On a small catamaran, one screw at the top of each fin pin and each rudder shaft pulls the parts together. Between screw head and tube lies this part, used in both places.

- Screw: M8, head 13 mm across, tightened to 10 kN.
- Fin: it bears on the end of an aluminium tube, 31.75 mm outside and 20.35 mm inside. The pin within ends 3 mm lower, so the part bridges the hole and the screw draws the pin up.
- Rudder: it presses on a flat aluminium gear with a hub of 40 mm. The shaft's end lies 0.5 mm lower.
- It must stay flat under full screw tension.
- Salty, damp air, and bilge water at times.
- 72 a year: four for the fins and two for the rudders of each boat.

An ordinary M8 washer, 16 mm across, would drop into the 20 mm hole of the fin's tube, so this one is sized as a small bridge.

Its outside is 32 mm, which covers the tube's whole end and still fits on the gear's hub. The 8.5 mm bore clears the screw. The screw head presses at a mean radius of about 5.4 mm and the tube supports at about 13 mm. With 10 kN that bends the ring with 24 N m across a diameter. At 6 mm thickness the stress, averaged across the ring, is about 170 MPa, below the 205 MPa at which annealed 316 yields. It peaks at the bore's edge, where it would reach about 360 MPa, so the metal there yields a little. The whole section gives way only at 43 N m, so the washer stays flat to within a few hundredths of a millimetre. At 4 mm the average would be over 380 MPa and the section would give way at 19 N m, so the washer would dish.

Stainless 316 suits the salt and the stainless screw. Where salt water gets between them it makes the aluminium of tube and gear corrode, so the washer's underside is coated with insulating jointing paste when it is fitted. The shape is a plain ring without steps, so it is laser cut from 6 mm plate and then passivated. It has no top or bottom to confuse.

The model, in CadQuery:

```python
"""End washer."""

import cadquery as cq

END_WASHER = (8.5, 32, 6)


def round_tube(d, wall, long):
    return cq.Workplane("XY").circle(d / 2).circle(d / 2 - wall).extrude(long)


def make_end_washer():
    bore, outside, thick = END_WASHER
    return round_tube(outside, (outside - bore) / 2, thick)


result = make_end_washer()
```
